- Sits on a motor's shaft and springs a thin ball bearing oval, which drives a strain wave gear.
- Shaft: 15 mm, hollow. Its flange has four holes on a 24.5 mm circle: M4 clearance when it comes from the front, M3 threads when it comes from the rear. Both kinds must fit, and M3 heads may not stand out in front.
- Bearing inner ring: made round, bore 31.97 mm, outside 33.8, 5 wide, edges chamfered 0.2. It needs 0.26 mm of lift at two opposite points and a tight fit.
- With the ring's rear face as zero, a plastic ball cage reaches back to −0.7, between radii 17.4 and 19.5. It must not wander rearward.
- All this turns inside a 42 mm bore.
- Torque: 0.32 N m rated, 1.4 in a crash; 2,000 rpm, greased.
- 3,000 a year.

Since the balls run on the hardened ring and never on the cam, plain C45 is enough. It is turned, and the oval and holes are milled true to the bore, which keeps the lobes even about the shaft.

The oval is 32.52 by 31.48 mm. Its girth is that of a 32 mm round, so a 31.97 ring is stretched by 0.03 and grips. A 0.2 mm chamfer narrows the cam's nose to 32.12 mm over the lobes; the ring's own chamfer opens its mouth to 32.37, so it rides on.

Behind the seat, a 33.6 mm shoulder stops the inner ring and stays inside the cage. A 37.5 mm collar follows 0.9 mm back: 0.2 clear of the cage, yet overlapping it by 1.35 mm radially.

Four M4 threads serve the front flange. Between them, four 3.4 mm holes with 6 mm counterbores, 3.3 deep, sink the M3 heads. They stand at 45° to the oval's axes, away from the loaded lobes and the thinnest wall. The bore has a wide countersunk mouth in front.

The part in CadQuery (millimetres):

```python
"""Cam. The major axis is X. Z runs forward from the collar's rear face; the bearing ring's rear face sits at z = 2.3."""

import math
import cadquery as cq

BREAK, FINE_BREAK = 0.3, 0.1  # lead-ins and edge breaks
WAVE = 0.26  # lift of each lobe above the round of CAM_D
CAM_D = 32
CAM_BORE = 15  # H7, for the motor's shaft
CAM_MOUTH_D, CAM_MOUTH_ANGLE = 17, 120
CAM_PCD = 24.5
CAM_HOLE_COUNT = 4
CAM_THREAD = 4
CAM_HOLE, CAM_SINK_D, CAM_SINK_DEPTH = 3.4, 6, 3.3  # for ISO 4762 M3
CAM_SHOULDER_D, CAM_SHOULDER_H = 33.6, 0.9
CAM_COLLAR_D, CAM_COLLAR_T = 37.5, 1.4  # keeps the cage in
WAVE_BEARING_W = 5
WAVE_INNER_EDGE = 0.2


def polar(radius, angle):
    return radius * math.cos(math.radians(angle)), radius * math.sin(math.radians(angle))


def circle_of(pcd, count, start=0):
    return [polar(pcd / 2, start + 360 * k / count) for k in range(count)]


CAM_THREADS = circle_of(CAM_PCD, CAM_HOLE_COUNT)
CAM_HOLES = circle_of(CAM_PCD, CAM_HOLE_COUNT, 180 / CAM_HOLE_COUNT)  # off both axes of the oval: no counterbore lies under a lobe

cam = (
    cq.Workplane("XY")
    .circle(CAM_COLLAR_D / 2)
    .extrude(CAM_COLLAR_T)
    .faces(">Z")
    .workplane()
    .circle(CAM_SHOULDER_D / 2)
    .extrude(CAM_SHOULDER_H)
    .faces(">Z")
    .workplane()
    .ellipse(CAM_D / 2 + WAVE, CAM_D / 2 - WAVE)
    .extrude(WAVE_BEARING_W)
    .faces(">Z")
    .edges()
    .chamfer(WAVE_INNER_EDGE)
)
cam = (
    cam.faces(">Z")
    .workplane()
    .cskHole(CAM_BORE, CAM_MOUTH_D, CAM_MOUTH_ANGLE)
    .faces("<Z")
    .edges()
    .chamfer(BREAK)
)
cam = (
    cam.faces(">Z")
    .workplane()
    .pushPoints(CAM_HOLES)
    .cboreHole(CAM_HOLE, CAM_SINK_D, CAM_SINK_DEPTH)
    .faces(">Z")
    .workplane()
    .pushPoints(CAM_HOLES)
    .cskHole(CAM_HOLE, CAM_SINK_D + 2 * FINE_BREAK, 90)
    .faces(">Z")
    .workplane()
    .pushPoints(CAM_THREADS)
    .cskHole(CAM_THREAD, CAM_THREAD + 2 * BREAK, 90)
)

result = cam
```
